- Job: closes the main service opening in the level deck of a small survey boat, against rain and waves. It is opened by hand on the bank, often with wet fingers.
- Datum: centre of the opening, deck's top face.
- Below the 3 mm deck lies an 8 mm rim. Its mouth is 230 x 293 mm with 20 mm corners and a 2 mm lead-in at the top.
- Four M5 inserts stand at 127 mm to each side and 158.5 mm fore and aft. Their heads are 12 mm across and rise 4 mm above the deck. A steel sleeve, 8 mm across and 8 mm long, sits on each.
- Seal: 6 mm sponge cord, to be held at about 4.3 mm.
- Room: a mast foot begins 182 mm ahead of the centre; the level deck is 352 mm wide.
- 60 a year.

Four screws can't press a flat gasket evenly over spans of 254 and 317 mm. The lid therefore seals sideways. A spigot 15 mm deep passes through the rim with 0.6 mm of play a side, and the floor of the groove round it lies 4.3 mm from the rim's face, which squeezes the cord by 28 %.

I rout it from ASA plate, which stands sun and needs no mould at 60 a year. The sideways groove needs a slotting cutter.

Above the spigot the lid is 292 x 355 x 10 mm. Four pockets from below leave a 3 mm skin with 10 mm ribs between them, so it stays stiff but light. The holes take the steel sleeves, so the screws clamp steel and not plastic. A 2 mm deep seat round each insert's head leaves the lid 2 mm above the deck.

Under the aft edge a recess 80 mm wide, 22 mm deep inward and 6.5 mm high takes four fingertips.

The model, in build123d:

```python
"""Centre hatch. z = 0 is the underside of its 10 mm plate, 2 mm above the deck's top face; y points aft."""

from build123d import *

DECK_T = 3
CENTRE_HATCH = (292, 355)
HATCH_T, HATCH_R, HATCH_EDGE_R, HATCH_GAP, SCREW_INSET = 10, 12, 3, 2, 19
MOUTH = 31
MOUTH_R = 20
SPIGOT = MOUTH + 0.6
SPIGOT_H = 15
CORD_Z = -9.75
GROOVE = MOUTH + 4.3
GROOVE_W = 6.5
POCKET_INSET, POCKET_DEPTH, POCKET_R, RIB_W = 38, HATCH_T - DECK_T, 13, 10  # the skin is as thick as the deck's
GRIP_W, GRIP_L, GRIP_DEPTH, GRIP_R = 80, 22, 6.5, 10  # a recess for four fingertips under the hatch's aft edge
INSERT_HEAD_D = 12
INSERT_HEAD_H = 4
SLEEVE_D = 8
CUT = Mode.SUBTRACT
FLIP = Rot(180, 0, 0)


def corners(size, inset=0):
    return [(i * (size[0] / 2 - inset), j * (size[1] / 2 - inset)) for i in (-1, 1) for j in (-1, 1)]


def within(size, inset):
    """An outline that runs parallel to the rim's mouth, inset from the hatch's edge."""
    with BuildSketch() as outline:
        RectangleRounded(size[0] - 2 * inset, size[1] - 2 * inset, MOUTH_R + MOUTH - inset)
    return outline.sketch


def hatch_pockets(size):
    across = 2 if size[0] > 200 else 1
    w, l = ((s - 2 * POCKET_INSET + RIB_W) / n for s, n in zip(size, (across, 2)))
    with BuildSketch() as pockets:
        with GridLocations(w, l, across, 2):
            RectangleRounded(w - RIB_W, l - RIB_W, POCKET_R)
    return pockets.sketch


size = CENTRE_HATCH

with BuildPart() as lid:
    with BuildSketch():
        RectangleRounded(*size, HATCH_R)
    extrude(amount=HATCH_T)
    fillet(lid.edges().group_by(Axis.Z)[-1], HATCH_EDGE_R)
    extrude(within(size, SPIGOT), amount=-SPIGOT_H)
    with BuildSketch(Plane.XY.offset(CORD_Z)):
        add(within(size, MOUTH))
        add(within(size, GROOVE), mode=CUT)
    extrude(amount=GROOVE_W / 2, both=True, mode=CUT)
    extrude(within(size, POCKET_INSET), amount=-SPIGOT_H, mode=CUT)
    extrude(hatch_pockets(size), amount=POCKET_DEPTH, mode=CUT)
    with BuildSketch():  # finger recess
        with Locations((0, size[1] / 2)):
            RectangleRounded(GRIP_W, 2 * GRIP_L, GRIP_R)
    extrude(amount=GRIP_DEPTH, mode=CUT)
    with Locations(*[Pos(p) * FLIP for p in corners(size, SCREW_INSET)]):  # for the sleeves, and the seats on the inserts' heads
        CounterBoreHole(SLEEVE_D / 2 + 0.05, INSERT_HEAD_D / 2 + 0.35, INSERT_HEAD_H - HATCH_GAP)

result = lid.part
```
